Design the end cushion for a 25 mm air piston. There is one in each face, so 8,000 a year.

Measure from the piston face. The recess is 17 mm across and 1.6 mm deep, undercut to 18 mm over its last 0.8 mm. The pad must meet a flat cap, 20 mm across, while the piston face is still 1.5 mm away from it. On one side a 10 mm rod passes through the middle, and the 14 mm bronze bush round it ends flush with the cap, so the pad lands on both. On the other, a screw head and the cap's 11 mm pocket lie there.

Each landing brings 0.3 J, with up to 491 N of air force still pushing. When the piston starts back, air must reach the middle of its face even with the pad lying on the cap. The pad has to stay in place without glue, in greased air at -20 to 80 °C.

Energy comes first. If the pad gives 1 mm, the air adds 0.49 J to the 0.3 J, and the peak force is about 2 x 0.79 / 0.001 = 1,600 N. The 1 mm is an estimate for TPU of 90 Shore A, to be tested. TPU of that hardness is elastic and tough enough for this, and 8,000 a year suits injection moulding.

The pad is a ring with an 11 mm bore, which clears the rod. Its foot is 17.9 mm across and 0.75 mm thick; it folds through the 17 mm mouth and snaps into the undercut. Above the foot it is 16.9 mm across and stands 1.5 mm out of the piston.

Three half-round notches, 0.8 mm deep, cross the landing face and let air into the middle. The walls lean by 2 degrees so that the pad leaves the mould, and the landing edges are rounded by 0.4 mm.

CAD program (FreeCAD, mm):

```python
"""Cushion pad. Its foot snaps into the undercut of the piston's face. z = 0 is the recess floor, 1.6 below that face, and +z points to the cap."""

import math
import FreeCAD as App
import Part
from FreeCAD import Vector

PAD_SEAT_D, PAD_SEAT_DEPTH, PAD_GROOVE_D, PAD_GROOVE_W = 17, 1.6, 18, 0.8
PAD_BORE, PAD_PROUD, PAD_PLAY, PAD_DRAFT, PAD_R = 11, 1.5, 0.1, 2, 0.4
PAD_VENTS, PAD_VENT_D = 3, 1.6  # air reaches the whole piston face while a pad lies on its cap

height, foot = PAD_SEAT_DEPTH + PAD_PROUD, PAD_GROOVE_W - PAD_PLAY / 2
foot_r, side_r = (PAD_GROOVE_D - PAD_PLAY) / 2, (PAD_SEAT_D - PAD_PLAY) / 2
lean = math.tan(math.radians(PAD_DRAFT))

points = [(PAD_BORE / 2 + lean * height, 0), (foot_r, 0), (foot_r - lean * foot, foot), (side_r, foot),
          (side_r - lean * (height - foot), height), (PAD_BORE / 2, height)]
section = Part.Face(Part.makePolygon([Vector(x, 0, z) for x, z in points + points[:1]]))
pad = section.revolve(Vector(0, 0, 0), Vector(0, 0, 1), 360)
pad = pad.makeFillet(PAD_R, [e for e in pad.Edges if e.BoundBox.ZMin > height - 0.01])

vents = []
for i in range(PAD_VENTS):
    vent = Part.makeCylinder(PAD_VENT_D / 2, side_r, Vector(side_r / 2, 0, height), Vector(1, 0, 0))
    vents.append(vent.rotated(Vector(0, 0, 0), Vector(0, 0, 1), i * 360 / PAD_VENTS))
pad = pad.cut(vents)

result = pad
Part.show(result)
```
